The whole head of a lifting arm turns on this part, endlessly and by hand. Heights are from the column's top face.

- Two tapered roller bearings, bore 85 mm, width 29 mm, lie at 10 to 39 and 150 to 179 mm. An M85 × 2 locknut, 16 mm wide, sets them from below.
- A shaft seal for 100 mm diameter lies at 181 to 193 mm.
- A brake disc that stands still, bore 106 mm, reaches up to 200 mm.
- The head's floor plate rests at 231 mm. It has an 80 mm locating bore and eight M12 screws on a 148 mm circle.
- A slip ring sits at 239 mm, on four M5 screws on a 62 mm circle.
- A fixed 25 mm square tube passes up the middle.
- Load: 10 kN m of bending and 6.2 kN down.

Yearly need: 40.

Bending peaks at the upper bearing. There the section is 85 mm with a 36 mm bore, and 10 kN m gives 171 MPa before any notch effect. I therefore turn it from tempered 42CrMo4 round bar and drill it through, since hollow bar thick enough for the flange has far too wide a bore.

The 36 mm bore clears the square tube, which measures about 32 mm over its rounded corners. A 172 mm flange from 208 to 231 mm carries the floor plate and clears the still disc by 8 mm. Its eight M12 threads go right through. A short 80 mm spigot centres the plate and ends in the slip ring's seat.

The load turns with the spindle, so the bearing cones may slide on. Both seats are ground in one pass, 0.02 mm under 85, and the nut can then set the preload. The 100 mm step above them is the seal's track.

The foot of that step lies just where bending peaks. A sharp corner there would raise the stress more than three times, past 510 MPa, against a yield point of 500 MPa for bar this thick. The corner therefore has a 1.2 mm radius, which the cone's own 1.5 mm corner clears. The notch then raises the stress about 2.5 times, to some 430 MPa.

The model, in CadQuery:

```python
"""Slew spindle."""

from math import radians, tan
import cadquery as cq

PITCH = {4: 0.7, 5: 0.8, 6: 1, 8: 1.25, 10: 1.5, 12: 1.75, 16: 2, 20: 2.5}
CORE = {4: 3.3, 5: 4.2, 6: 5, 8: 6.8, 10: 8.5, 12: 10.2, 16: 14, 20: 17.5}
DRILL_POINT = 140
SLEW_BEARING_BORE, SLEW_BEARING_WIDTH = 85, 29
SLEW_SEAL_BORE = 100
PLAY = 0.05
SLIDING = 0.02
SLEW_JOURNAL = SLEW_BEARING_BORE - SLIDING
COLUMN_TOP = 1781
SLEW_HIGH = 150
HEAD_Z, HEAD_SPIGOT, HEAD_PCD, HEAD_SCREWS, CABLE_BORE = 2012, 80, 148, 8, 36
SPINDLE_TOP = HEAD_Z - COLUMN_TOP
SLIP_PCD = 62
SLIP_Z = SPINDLE_TOP + 8
SLEW_BLEND = 1.2  # at the foot of the seal's step; the cone's own 1.5 corner clears it
SLEW_THREAD = (-8, 8)  # M85 x 2
EDGE = 1.5


def tapped(m, depth):
    """A blind thread; its core hole runs two pitches deeper."""
    core = CORE[m] / 2
    deep = depth + 2 * PITCH[m]
    point = core / tan(radians(DRILL_POINT / 2))
    return (
        cq.Workplane("XZ")
        .polyline([(0, 0), (m / 2, 0), (m / 2, -depth), (core, -depth), (core, -deep), (0, -deep - point)])
        .close()
        .revolve(360, (0, 0), (0, 1))
    )


bottom, thread_end = SLEW_THREAD
thread = 85 / 2
relief = 82 / 2
journal = SLEW_JOURNAL / 2
shoulder = SLEW_HIGH + SLEW_BEARING_WIDTH
seal = SLEW_SEAL_BORE / 2
flange = 172 / 2
spigot = (HEAD_SPIGOT - PLAY) / 2
bore = CABLE_BORE / 2

spindle = (
    cq.Workplane("XZ")
    .moveTo(bore + EDGE, bottom)
    .lineTo(thread - EDGE, bottom)
    .lineTo(thread, bottom + EDGE)
    .lineTo(thread, thread_end)
    .lineTo(relief, thread_end)
    .lineTo(relief, 13)
    .lineTo(journal, 13)
    .lineTo(journal, shoulder - SLEW_BLEND)
    .tangentArcPoint((SLEW_BLEND, SLEW_BLEND))
    .lineTo(seal - EDGE, shoulder)
    .lineTo(seal, shoulder + EDGE)
    .lineTo(seal, 208)
    .lineTo(flange - EDGE, 208)
    .lineTo(flange, 208 + EDGE)
    .lineTo(flange, SPINDLE_TOP - EDGE)
    .lineTo(flange - EDGE, SPINDLE_TOP)
    .lineTo(spigot, SPINDLE_TOP)
    .lineTo(spigot, SLIP_Z - EDGE)
    .lineTo(spigot - EDGE, SLIP_Z)
    .lineTo(bore + EDGE, SLIP_Z)
    .lineTo(bore, SLIP_Z - EDGE)
    .lineTo(bore, bottom + EDGE)
    .close()
    .revolve(360, (0, 0), (0, 1))
)

head_holes = (
    cq.Workplane("XY", origin=(0, 0, SPINDLE_TOP))
    .polarArray(HEAD_PCD / 2, 22.5, 360, HEAD_SCREWS)
    .circle(12 / 2)
    .extrude(-25)
)

slip_hole = tapped(5, 10).val()
slip_holes = (
    cq.Workplane("XY", origin=(0, 0, SLIP_Z))
    .polarArray(SLIP_PCD / 2, 0, 360, 4)
    .eachpoint(lambda loc: slip_hole.moved(loc), combine=False)
)

result = spindle.cut(head_holes).cut(slip_holes)
```
